Between every two emitters of a static-eliminator bar, an insulator sets their 20 mm pitch and keeps them facing forward. It threads onto a 4.5 mm insulated core and slides into an earthed 15 mm bore with a keyway 3.2 mm wide, reaching 9.5 mm from the axis at the back. From its middle, the neighbouring emitter rings are centred at ±10 mm; each has a sleeve 5.4 mm across and 16 mm long, and an 8 mm collar, 2.5 mm wide, with flats 5.8 mm apart above and below. The rings stand at 4 kV AC, so the surface path from collar to bore must be 14 mm or more, with little solid material between them. The stack is pressed endwise with up to 13 N, in ozone, at 0 to 45 °C. Length may vary by ±0.07 mm; 38,000 are needed a year.

At 38,000 a year this is an injection moulding, in rigid PVC for its insulation. It is alike at both ends, parts in the middle of its web and is gated on the key.

The 2 mm web is 14.7 mm across and centres the spacer in the bore; a 2.9 mm key stops it turning. From each side a barrel, 8.2 mm outside and 5.6 mm inside, covers a ring's sleeve up to the collar. It stops 8.65 mm from the middle, which leaves the collar 0.1 mm each side. Two cheeks run on to 10 mm, where they butt against the next spacer and set the pitch. They stand 5.9 mm apart and fork the collar's flats.

Barrel and web alone give a surface path of about 11 mm. A thin shed, 2.7 mm high, makes it about 16 mm. The rest is left as air, which keeps the ring's capacitance to the body low. Draft is 0.7° on the barrel and 2° on the shed.

The part in CadQuery (millimetres):

```python
"""Spacer."""

from math import radians, tan
import cadquery as cq

WALL = 2
PITCH = 20
BORE = 15
KEYWAY_TO = 9.5
CORE_D = 4.5
RING_D = 5.4
COLLAR_W = 2.5
COLLAR_AF = 5.8  # two flats between the spacers' cheeks keep the emitter facing forward
DRAFT, PLAY, ROOT_R, LEAD_IN = 0.5, 0.1, 0.4, 0.5
STACK_D = BORE - 0.3
BARREL_D, BARREL_BORE, BARREL_DRAFT = 8.2, RING_D + 2 * PLAY, 0.7
BARREL_L = (PITCH - COLLAR_W) / 2 - PLAY
CHEEK_W, CHEEK_GAP = 4, COLLAR_AF + PLAY
WEB, WEB_HOLE = 2, CORE_D + 3 * PLAY
SHED_D, SHED_BORE, SHED_H, SHED_DRAFT = 12.6, 10.4, 2.7, 2  # makes the creepage from collar to body 16 mm
KEY_W, KEY_TO = 2.9, KEYWAY_TO - 0.4


def taper(length, draft=DRAFT):
    """What the draft takes off a radius over this length."""
    return length * tan(radians(draft))


def drafted(outside, bore, root, tip, draft):
    """Half-section of a moulded tube that thins from x = root to x = tip: out along its bore, back along its outside."""
    thinner = taper(tip - root, draft)
    return [(root, bore / 2), (tip, bore / 2 + thinner), (tip, outside / 2 - thinner), (root, outside / 2)]


def key(length):
    """The rib that runs in the body's keyway."""
    root = STACK_D / 2 - 2 * LEAD_IN
    return (
        cq.Workplane("YZ")
        .center((root + KEY_TO) / 2, 0)
        .rect(KEY_TO - root, KEY_W)
        .extrude(length, taper=DRAFT)
    )


def make_end_spacer():
    face, tip = WEB / 2, PITCH / 2
    rib = key(face).faces(">X").edges().chamfer(LEAD_IN)

    # web, barrel and shed; the rest is air, which keeps the ring's capacitance to the body low
    points = [
        (0, WEB_HOLE / 2),
        (face, WEB_HOLE / 2),
        *drafted(BARREL_D, BARREL_BORE, face, tip, BARREL_DRAFT),
        *drafted(SHED_D, SHED_BORE, face, face + SHED_H, SHED_DRAFT),
        (face, STACK_D / 2 - LEAD_IN),
        (face - LEAD_IN, STACK_D / 2),
        (0, STACK_D / 2),
    ]
    outer_roots = cq.selectors.BoxSelector(
        (face - 0.1, BARREL_D / 2 - 0.1, -1), (face + 0.1, SHED_D / 2 + 0.1, 1)
    )
    bore_root = cq.selectors.NearestToPointSelector((face, BARREL_BORE / 2, 0))
    half = (
        cq.Sketch()
        .polygon([*points, points[0]])
        .vertices(outer_roots)
        .fillet(ROOT_R)
        .reset()
        .vertices(bore_root)
        .fillet(ROOT_R - PLAY)
        .reset()
    )
    body = cq.Workplane("XY").placeSketch(half).revolve(360, (0, 0, 0), (1, 0, 0))

    # room for the collar, between two cheeks whose ends set the pitch
    end = cq.Workplane("YZ", origin=(BARREL_L, 0, 0))
    cheeks = end.rarray(1, CHEEK_GAP + WALL, 1, 2).rect(CHEEK_W, WALL).extrude(COLLAR_W)
    room = end.circle(SHED_BORE / 2).extrude(COLLAR_W).cut(cheeks)

    return body.cut(room).union(rib)


result = make_end_spacer().mirror("YZ", union=True)
```
